The moving rod of an electric cylinder, with the driving screw inside it. Datum: the rod's rear end, seated on the floor of the piston's socket.
- Piston: M17 x 0.5 thread from 2 to 11 mm, then a plain 17.02 mm bore to 24 mm.
- Front fitting: its collar seats at 205 mm, with an M16 x 0.5 male spigot reaching back 14 mm.
- Inside: a 15.0 mm support on the screw's tip runs between 7 and 163 mm from the rear end.
- Outside: slides in a PTFE-lined bush of 17.03 mm bore and through a polyurethane wiper.
- Load: 280 N push or pull; 6 N sideways, 172 mm ahead of the bush.
- Indoors, 0 to 50 °C, dust.
- 4,000 a year.

Since the screw's support has to run inside and the bush outside, the wall can only be about 0.8 mm: 16.97 mm ground outside, 15.4 mm bore. Drawn 304 tube gives that without boring a solid bar, doesn't rust, and grinds to a surface that bush and wiper can live with.

So thin a wall only takes fine threads. At the rear, M17 x 0.5 leaves about 25 mm² under its root. In front, the bore opens to 16 mm for the other thread over 15.5 mm, enough for the 14 mm spigot, and again leaves 25 mm². At 280 N both carry 11 MPa. The side load adds 6 × 172 = 1,030 N mm at the bush, about 7 MPa in the full tube.

The front edge has a small 0.15 mm chamfer.

CAD program (build123d, mm):

```python
"""Piston rod. Over the rod end's fine thread it keeps 25 mm2 of section: 11 MPa at the drive's peak."""

from build123d import *

EDGE = 0.3  # chamfer on small pieces
COVER_T = 2
REAR_L = 53
STATOR_L = 29
END_CAP_L = 10
BARREL_L = 244
SPIGOT_H = 3
DRIVE_L = 63
NUT_L = 22
PISTON_L = 46
PISTON_SOCKET_L = 24
STOP_T = 3
STOP_RECESS = 2
ROD_D, ROD_OUT, ROD_EDGE = 17, 9, 0.15
ROD_BORE = 15.4
ROD_MOUTH_D = 16
ROD_PITCH = 0.5
ROD_THREAD_L = 12
ROD_PLAY = 0.03  # f7
END_SPIGOT_L = 14
X_STATOR = COVER_T + REAR_L
X_FLANGE = X_STATOR + STATOR_L
X_DRIVE = X_FLANGE + END_CAP_L
X_BARREL = X_DRIVE + DRIVE_L
X_FRONT = X_BARREL + BARREL_L
X_REAR_STOP = X_BARREL + SPIGOT_H - STOP_RECESS
X_NUT = X_REAR_STOP + STOP_T
X_PISTON = X_NUT + NUT_L
X_ROD = X_PISTON + PISTON_L - PISTON_SOCKET_L
X_ROD_END = X_FRONT + ROD_OUT
ROD_L = X_ROD_END - X_ROD
ROD_MOUTH_L = END_SPIGOT_L + 3 * ROD_PITCH


def half_section(points):
    """A closed (radius, z) outline, to be revolved about z."""
    with BuildSketch(Plane.XZ) as section:
        Polygon(*points, align=None)
    return section.sketch


def bored(points):
    """The room inside a bore's (radius, z) outline."""
    return half_section([(0, points[0][1]), *points, (0, points[-1][1])])


thread, ground, mouth = ROD_D / 2, (ROD_D - ROD_PLAY) / 2, ROD_L - ROD_MOUTH_L
with BuildPart() as rod:
    revolve(bored([(thread - EDGE, 0), (thread, EDGE), (thread, ROD_THREAD_L), (ground, ROD_THREAD_L),
                   (ground, ROD_L - ROD_EDGE), (ground - ROD_EDGE, ROD_L)]), Axis.Z)
    revolve(bored([(ROD_BORE / 2, 0), (ROD_BORE / 2, mouth), (ROD_MOUTH_D / 2, mouth), (ROD_MOUTH_D / 2, ROD_L)]), Axis.Z, mode=Mode.SUBTRACT)

result = rod.part
```
